- A child pulls this out from under a toy car to change four AA cells, each up to 14.5 x 50.5 mm.
- Datum: the car's middle, its underside, and the front wall of the well that this slides up into.
- Well: 60.9 mm wide, 16.2 lengthwise, 56.1 high up to the fingers' arms. Its rear wall is smooth and ends 44.5 above the underside. Its mouth is chamfered, 1 mm wide at the front and rear and 0.5 at the sides.
- Two latch arms, 4.4 wide, swing 6.6 mm in under it at 23.5 left and right, level with the underside.
- Two sprung fingers, 2.4 wide, press down at 19.9 left and right, 8 behind the front wall, onto the contacts at the string's ends.
- Contacts: flat plates 0.3 thick and 10 high, three 27.8 wide over barbs and two 13.2. Cell springs need 1.9 mm with the longest cell and push with up to 5 N each.
- It must stop at the right height by itself. Of the 11 mm below the underside, 5 must stay clear.
- 200,000 a year.

The cells stand side by side with alternate ends up, so short plates link them in series. The inside is 53.0 mm high: 50.5 for the cell, 0.6 for two plates and 1.9 for the spring.

One side is left open and the well's rear wall closes it up to 44.5 mm, which covers most of each cell's length and keeps the cells in. That saves a lid, lets cells and plates go in from the same side, and lets one core form the whole inside. With 1.1 mm side walls the cassette is 60.6 x 15.9 x 55.8 mm and slides freely.

The plates push into slots, where their barbs bite. Notches in the roof, 6.2 mm wide, admit the fingers. The springs press on the end walls with up to 20 N in all, so these are thicker, 1.3 and 1.5 mm.

Two skids reach 2.4 mm past the well's front wall, which is 1.4 mm past its chamfer, and stop the cassette at its height. Small ramps lead the latches under it. They run on level to the open side, where they come out flush with the drafted underside: if they ended 2.8 mm from the back, they would stand 0.14 mm proud of it there and catch in the mould. The top edges are chamfered to find the well, and a rib 2.5 mm deep gives fingers a hold. ABS is stiff enough and cheap.

Without marks, nothing would show a child which way round each cell goes, and toy safety rules require that. So an outline of the cell in proportion, 10.8 x 37.6 mm, with + and - at its ends and "1.5 V", is sunk 0.3 mm into the inside of the back wall at each cell's place, where it shows when the cells are out. The wall keeps 0.8 mm behind the lines. The cell at the car's right has its + up, the next has it down, and so on.

The model, in CadQuery:

```python
"""Cassette, in the car's axes: x is left, y rearward and z up from the ground. The car's underside is at z = 11, the well's front wall at y = -29.8."""

from math import radians, tan

import cadquery as cq

WALL = 1.4
DRAFT = 0.6
TUB_BOTTOM = 11
WELL_FRONT = -29.8
LEAD_IN = 1
LATCH_X = 23.5
PICKUP_NOTCH = (16.6, 22.8)
CELL_PITCH = 14.6
CELL_Y = -21.2
CELL_XS = [(k - 1.5) * CELL_PITCH for k in range(4)]
CASSETTE_HALF, CASSETTE_BACK, CASSETTE_FACE, CASSETTE_WALL = 30.3, -29.65, -13.75, 1.1
BAY_FLOOR, BAY_ROOF, CASSETTE_TOP = 12.5, 65.5, 66.8
CASSETTE_STOPS, CASSETTE_GRIP = (7.5, 11.5), 2.5
CONTACT_T = 0.3
CONTACT_W = 13.2
CONTACT_H = 10
MARK_W, MARK_DEPTH = 0.6, 0.3  # the lines of the marks behind the cells
MARK_CELL = [  # a cell's outline, + and -, with the + end up
    [(5.1, 17), (1.9, 17), (1.9, 18.5), (-1.9, 18.5), (-1.9, 17), (-5.1, 17), (-5.1, -18.5), (5.1, -18.5), (5.1, 17)],
    [(-2, 12), (2, 12)], [(0, 10), (0, 14)], [(-2, -14), (2, -14)],
]
MARK_VOLTS = [  # "1.5 V"
    [(-3.3, -1.8), (-3.3, 1.8), (-3.9, 1.2)], [(-2.3, -1.8), (-2.2, -1.8)],
    [(0.5, 1.8), (-1.2, 1.8), (-1.2, 0.3), (0.5, 0.3), (0.5, -1.8), (-1.2, -1.8)], [(1.7, 1.8), (2.8, -1.8), (3.9, 1.8)],
]


def slope(angle=DRAFT):
    return tan(radians(angle))


def block(xs, ys, zs):
    """A rib, pad or pocket: it has the given size at the first y, and narrows toward the second."""
    (x0, x1), (z0, z1) = sorted(xs), sorted(zs)
    length = abs(ys[1] - ys[0])
    e = length * slope()
    low, high = (0, e) if ys[0] < ys[1] else (e, 0)  # how far each end is drawn in
    return cq.Workplane("XY", origin=(x0 + low, min(ys), z0 + low)).wedge(
        x1 - x0 - 2 * low, length, z1 - z0 - 2 * low,
        high - low, high - low, x1 - x0 - low - high, z1 - z0 - low - high,
        centered=False,
    )


def both_sides(body):
    """The body and its mirror image across the middle of the car."""
    return body.union(body.mirror("YZ"))


def contact_seats():
    """Three links and two ends: width, x, and whether it lies under the roof. The cells stand turn about."""
    links = [(CONTACT_W + CELL_PITCH, (CELL_XS[k] + CELL_XS[k + 1]) / 2, k == 1) for k in range(3)]
    return links + [(CONTACT_W, x, True) for x in (CELL_XS[0], CELL_XS[-1])]


def contact_place(x, roof):
    """A contact lies on the end wall, which has draft."""
    return (
        cq.Location((x, CELL_Y, BAY_ROOF if roof else BAY_FLOOR))
        * cq.Location((0, 0, 0), (1, 0, 0), DRAFT if roof else -DRAFT)
        * cq.Location((0, 0, 0), (0, 1, 0), 180 if roof else 0)
    )


def contact_slot(width):
    """A plate's barbs bite 0.05 into each side of it; its lips open toward the cassette's face."""
    half, bottom, top = width / 2 - 0.05, -CONTACT_H / 2, 9
    high = CONTACT_T + 0.05
    return (
        cq.Workplane("YZ")
        .polyline([(bottom, 0), (top, 0), (top, high + 2 * (top - bottom) * slope()), (bottom, high)])
        .close()
        .extrude(2 * half)
        .translate((-half, 0, 0))
    )


def cassette_notches():
    """For the pick-ups, open toward the cassette's face."""
    return both_sides(block(PICKUP_NOTCH, (CASSETTE_FACE, CELL_Y - 4), (BAY_ROOF - 0.5, CASSETTE_TOP + 1)))


def cell_marks():
    """The corners of each line of the cells' marks, seen from the open side, from the middle of the back wall."""
    lines = []
    for k, x in enumerate(CELL_XS):
        cell = [[(u, -v if k % 2 else v) for u, v in run] for run in MARK_CELL]  # every other cell has its + down
        for run in cell + MARK_VOLTS:
            points = [cq.Vector(u - x, v) for u, v in run]
            for a, b in zip(points, points[1:]):
                on = (b - a).normalized() * (MARK_W / 2)
                aside = cq.Vector(-on.y, on.x)
                lines.append([(p.x, p.y) for p in (a - on - aside, b + on - aside, b + on + aside, a - on + aside)])
    return lines


floor, depth = CASSETTE_BACK + CASSETTE_WALL, (CASSETTE_FACE, CASSETTE_BACK)
inner, more = CASSETTE_HALF - CASSETTE_WALL + 0.05, (CASSETTE_FACE - CELL_Y) * slope()
seat = [(LATCH_X + u, TUB_BOTTOM + up) for u, up in ((-1.5, 0), (1.5, 0), (5, 0.4), (-5, 0.4))]
ramp = cq.Plane(origin=(0, CASSETTE_BACK + 2, TUB_BOTTOM), xDir=(1, 0, 0), normal=(0, slope(20), 1))

cassette = (
    block((-CASSETTE_HALF, CASSETTE_HALF), depth, (TUB_BOTTOM, CASSETTE_TOP))
    .faces(">Z").edges("not >Y").chamfer(LEAD_IN)
)

# a rib to pull it out by
grip = block((-WALL / 2, WALL / 2), depth, (TUB_BOTTOM - CASSETTE_GRIP, TUB_BOTTOM + 0.5))
cassette = cassette.union(grip.intersect(cq.Workplane(ramp).box(100, 100, 100, centered=(True, True, False))))

# skids, which stop it in the well
stops = (
    (WELL_FRONT - LEAD_IN - WALL, (TUB_BOTTOM - 1.6, TUB_BOTTOM + (CASSETTE_FACE - WELL_FRONT + LEAD_IN) * slope())),
    (CASSETTE_BACK, (TUB_BOTTOM - 0.5, TUB_BOTTOM + 0.5)),
)
for end, zs in stops:
    cassette = cassette.union(both_sides(block(CASSETTE_STOPS, (CASSETTE_FACE, end), zs)))

# ramps for the latches, as long as the underside, so that the mould draws off them
latch_ramp = (
    cq.Workplane("XZ", origin=(0, CASSETTE_FACE, 0))
    .polyline(seat).close()
    .extrude(CASSETTE_FACE - CASSETTE_BACK)
)
cassette = cassette.union(both_sides(latch_ramp))

cassette = cassette.cut(block((-inner, inner), (CASSETTE_FACE, floor), (BAY_FLOOR - more, BAY_ROOF + more)))
for x in (-CELL_PITCH, 0, CELL_PITCH):
    cassette = cassette.union(block((x - 0.6, x + 0.6), (floor, floor + 3.6), (BAY_FLOOR + 5, BAY_ROOF - 5)))

for width, x, roof in contact_seats():  # slotted ribs, lower than the shortest pip of a cell
    for side in (-1, 1):
        rib = block(
            (side * (width / 2 - 0.8), side * (width / 2 + 1.1)),
            (floor - 0.3 - CELL_Y, CONTACT_H / 2),
            (-0.3, CONTACT_T + 0.85),
        )
        cassette = cassette.union(cq.Workplane(obj=rib.val().moved(contact_place(x, roof))))
for width, x, roof in contact_seats():
    cassette = cassette.cut(cq.Workplane(obj=contact_slot(width).val().moved(contact_place(x, roof))))

cassette = cassette.cut(cassette_notches())

# sunk into the back wall, clear of the cells
marks = cq.Sketch()
for corners in cell_marks():
    marks = marks.polygon([*corners, corners[0]])
back_wall = cq.Plane(origin=(0, floor, (BAY_FLOOR + BAY_ROOF) / 2), xDir=(-1, 0, 0), normal=(0, 1, 0))
cassette = cassette.cut(cq.Workplane(back_wall).placeSketch(marks.clean()).extrude(-MARK_DEPTH))

result = cassette
```
